An upright plate, 226 wide and 675 high, carries one end of a gantry's bridge on its front. The load overhangs and bends the plate forward with up to 530 N m, entering from 490 mm up. Two equal ribs behind it are to take this; design one. The datum is the corner where the plate's rear face meets the foot below.

M6 screws come through the plate at six heights, 40 to 640 in steps of 120, and up through the foot at 40 and 131 back. They reach 11 to 12 mm in. The foot ends 156 back, and a cable chain crosses 676 up. A sheet bracket for another chain is held to the rib's side by four M5 screws, at 79 and 114 back, 16 and 57 up. The machine's mass is limited. Four go into each machine, 400 a year.

The moment is the same all the way from the bridge down to the foot, but the foot joint needs the longest lever. So the rib is 147 mm deep at the foot, stays so up to 76 mm, where the bracket's screws sit, and then tapers to 36 mm at the top.

At 490 mm up, where the full moment begins, it is still 70 mm deep. If the ribs carried everything without the plate, each would take 265 N m, and 265,000 / (12 x 70² / 6) gives 27 MPa, or at most 46 MPa at the screw hole 30 mm higher. Aluminium is ample for that and keeps the mass down.

The thickness follows from the threads. At 12 mm, an M6 in the edge has 3 mm of metal on each side. Six threads in the edge against the plate and two in the bottom edge are 14 mm deep, and four M5 holes go through the side. The rib is cut from 6061-T6 plate, milled, drilled and black anodised.

The model, in build123d:

```python
"""Rib, lying flat: the datum corner is the origin, Y points up the plate and -X points back from it."""

from build123d import *

PITCH = {3: 0.5, 4: 0.7, 5: 0.8, 6: 1, 8: 1.25}
TAP_DRILL = {3: 2.5, 4: 3.3, 5: 4.2, 6: 5, 8: 6.8}
THREAD_DEPTH = {4: 8, 5: 10, 6: 14, 8: 16}
DRILL_PAST = 2  # pitches of drilled hole under a thread
EDGE = 1  # chamfer on the plates' edges
UPRIGHT_H = 675
RIB_T = 12
RIB_FOOT = 147
RIB_TOP = 36
RIB_KNEE = 76
RIB_SCREWS = [40 + k * 120 for k in range(6)]  # up the edge against the plate
RIB_FOOT_SCREWS = (40, 131)  # back from the plate
RIB_HOLES = [(a, z) for a in (79, 114) for z in (16, 57)]  # back from the plate, up


def tapped(d, depth=None):
    """Blind tapped holes at the current locations."""
    depth = depth or THREAD_DEPTH[d]
    Hole(d / 2, depth)
    Hole(TAP_DRILL[d] / 2, depth + DRILL_PAST * PITCH[d])


def facing(way, points, along=None):
    """Locations at these points whose holes are drilled from that side."""
    return Locations(*[Plane(origin=p, x_dir=along, z_dir=way).location for p in points])


RIB_OUTLINE = [(-RIB_FOOT, 0), (0, 0), (0, UPRIGHT_H), (-RIB_TOP, UPRIGHT_H), (-RIB_FOOT, RIB_KNEE)]


def flat_plate(outline, thickness):
    with BuildPart() as plate:
        with BuildSketch():
            Polygon(*outline, align=None)
        extrude(amount=-thickness)
        chamfer(plate.edges().filter_by(Plane.XY), EDGE)
    return plate.part


with BuildPart() as rib:
    add(flat_plate(RIB_OUTLINE, RIB_T))
    with Locations(*[(-a, z) for a, z in RIB_HOLES]):
        Hole(5 / 2)
    with facing((1, 0, 0), [(0, z, -RIB_T / 2) for z in RIB_SCREWS]):
        tapped(6)
    with facing((0, -1, 0), [(-a, 0, -RIB_T / 2) for a in RIB_FOOT_SCREWS]):
        tapped(6)

result = rib.part
```
